Gears and bearings hang under a rover's floor between four upright plates. Sand thrown up by the wheels must stay out, yet a mechanic must get in from below. This part closes the underside.

Datum: the rover's middle, on the pivot axis; x forward, y sideways, z up, in mm.

- The plates' lower edges run level at z = −55 from x = −65 to 65, then rise at 60° for 80.8 at both ends. The corners have a radius of 3.
- The outer plates end at y = ±278.
- M4 threads in each plate, at y = ±116 and ±273: x = ±15 and ±45 below; 12, 31, 50 and 69 up each slope.
- Rubber strips press on the inside of both upper edges.
- At least 280 must stay free to the ground, which is at z = −371.
- No structural load; stones may scrape it.
- 2 a year.

One sheet with two bends closes belly and slopes without a seam at the bottom. It is 1.5 mm 5052-H32, which bends without cracking, laser-cut and anodised.

The bends have an inside radius of 2 mm, tighter than the plates' 3 mm corners, so the sheet lies on the flats and doesn't ride on the corners. It is 556 mm wide, flush with the outer plates. Each slope is about 80 mm long and stops just short of the top of the plates' slope, where the rubber strip behind it seals the edge.

Forty-eight holes of 4.5 mm take M4 screws, twelve into each plate. At most 32 mm apart along each plate, they hold the thin sheet down against sand. With the sheet and the screw heads, 312 mm stay free below.

The part in CadQuery (millimetres):

```python
"""Keel cover. The origin is the brief's datum, but here y is up and z points to the right; x is forward."""

import math
import cadquery as cq

CLEAR = {3: 3.4, 4: 4.5, 5: 5.5, 6: 6.6, 8: 9}
SKIN_T = 1.5
KEEL_BOTTOM = -55
KEEL_FOOT = 65
KEEL_SLOPE = 60
KEEL_Y, KEEL_SIDE_T = 278, 10
KEEL_INNER_Y, KEEL_INNER_T = 110, 12
KEEL_ROWS = [side * y for side in (-1, 1) for y in (KEEL_INNER_Y + KEEL_INNER_T / 2, KEEL_Y - KEEL_SIDE_T / 2)]
COVER_SCREWS, COVER_SLOPE_L, COVER_R = (12, 31, 50, 69), 80, 2  # up the slope
BELLY_SCREWS = (-45, -15, 15, 45)

rise = math.radians(KEEL_SLOPE)
c, s = math.cos(rise), math.sin(rise)


def on_slope(end, up, out=0):
    """A point on the keel's front or rear slope, in the plane of its plates."""
    return (end * (KEEL_FOOT + up * c + out * s), KEEL_BOTTOM + up * s - out * c)


foot = KEEL_FOOT + SKIN_T * math.tan(rise / 2)
profile = [
    on_slope(-1, COVER_SLOPE_L, SKIN_T),
    (-foot, KEEL_BOTTOM - SKIN_T),
    (foot, KEEL_BOTTOM - SKIN_T),
    on_slope(1, COVER_SLOPE_L, SKIN_T),
    on_slope(1, COVER_SLOPE_L),
    (KEEL_FOOT, KEEL_BOTTOM),
    (-KEEL_FOOT, KEEL_BOTTOM),
    on_slope(-1, COVER_SLOPE_L),
]
part = cq.Workplane("XY").polyline(profile).close().extrude(KEEL_Y, both=True)

# the bends, inside and outside
part = part.edges("|Z").edges("<<Y[-2]").fillet(COVER_R)
part = part.edges("|Z").edges("<Y").fillet(COVER_R + SKIN_T)

# the cover's screws: up both slopes and along the belly
for end in (-1, 1):
    slope = cq.Plane(origin=(*on_slope(end, 0, SKIN_T), 0), xDir=(end * c, s, 0), normal=(end * s, -c, 0))
    part = (
        part.copyWorkplane(cq.Workplane(slope))
        .pushPoints([(up, z) for z in KEEL_ROWS for up in COVER_SCREWS])
        .hole(CLEAR[4], SKIN_T)
    )
part = (
    part.copyWorkplane(cq.Workplane("XZ", origin=(0, KEEL_BOTTOM - SKIN_T, 0)))
    .pushPoints([(x, z) for z in KEEL_ROWS for x in BELLY_SCREWS])
    .hole(CLEAR[4], SKIN_T)
)

result = part
```
